Each planet wheel of a gearbox turns on one of these, 9,000 a year, through needle rollers 13.8 mm long that run directly on its 14 mm diameter. It sits in 13.985 mm holes in a steel carrier: from the carrier's tail face, a wall 9.1 mm thick, a gap of 19.2 mm for the wheel, then a blind hole that ends 35.3 mm from the tail, with a flat plate closing the tail afterwards. The load is 3.17 kN across the gap in an emergency stop; on its way in, the part must pick up two loose washers of 14.2 mm bore that may lie 0.7 mm off centre, and service needs to get it out again.

Rollers running straight on the pin ask for bearing steel: 100Cr6, turned from bar, induction hardened along the raceway and ground centreless.

It is 35 mm long, so it ends 0.3 mm inside the tail face and the plate can close flat. The 0.015 mm of press holds it, and the plate keeps it from creeping out.

Even with the whole 3.17 kN taken at mid-gap, bending is 3,170 × 19.2 / 4 / 265 mm³ = 57 MPa, so the rollers set the diameter, not strength.

The leading end tapers by 0.6 mm in radius over 1.5 mm. Together with the washer's own 0.1 mm of room, that catches one lying 0.7 mm off centre.

A 5 mm hole runs right through. It lets air out of the blind seat during pressing, and its rear 6 mm are tapped M6, so that a screw can draw the pin.

The part in build123d (millimetres):

```python
"""Planet pin. The needles' inner raceway, pressed into both walls of the carrier; a thread in its rear end draws it out again. Origin: rear end, 0.3 mm inside the carrier's tail face."""

import math
from build123d import *

EDGE = 0.5  # usual chamfer
BREAK = 0.3  # small chamfer
NEEDLE_CAGE = (14, 20, 17)
PIN_L = 35
PIN_LEAD_IN = (1.5, 0.6)
PULL_M, PULL_THREAD_L = 6, 6  # for drawing a pin; the core hole runs through and vents the seat
PIN_D = NEEDLE_CAGE[0]
PITCH = {3: 0.5, 4: 0.7, 5: 0.8, 6: 1.0}


def chamfered(rows):
    """Corners (diameter, level[, chamfer]) as plain (diameter, level); a pair of chamfer lengths lies before and after its corner."""
    points = []
    for k, (d, z, *cut) in enumerate(rows):
        if not cut:
            points.append((d, z))
            continue
        lengths = cut[0] if isinstance(cut[0], tuple) else cut * 2
        for (d2, z2, *_), length in zip((rows[k - 1], rows[(k + 1) % len(rows)]), lengths):
            share = length / math.hypot((d2 - d) / 2, z2 - z)
            points.append((d + (d2 - d) * share, z + (z2 - z) * share))
    return points


def half_section(rows, base=0):
    """The sketch of a turned piece, whose own origin lies at the level base."""
    with BuildSketch(Plane.XZ) as section:
        with BuildLine():
            Polyline([(d / 2, z - base) for d, z in chamfered(rows)], close=True)
        make_face()
    return section.sketch


core = PULL_M - PITCH[PULL_M]
with BuildPart() as pin:
    revolve(half_section([(PULL_M, 0, BREAK), (PIN_D, 0, EDGE), (PIN_D, PIN_L, PIN_LEAD_IN), (core, PIN_L),
                          (core, PULL_THREAD_L), (PULL_M, PULL_THREAD_L)]), Axis.Z)

result = pin.part
```
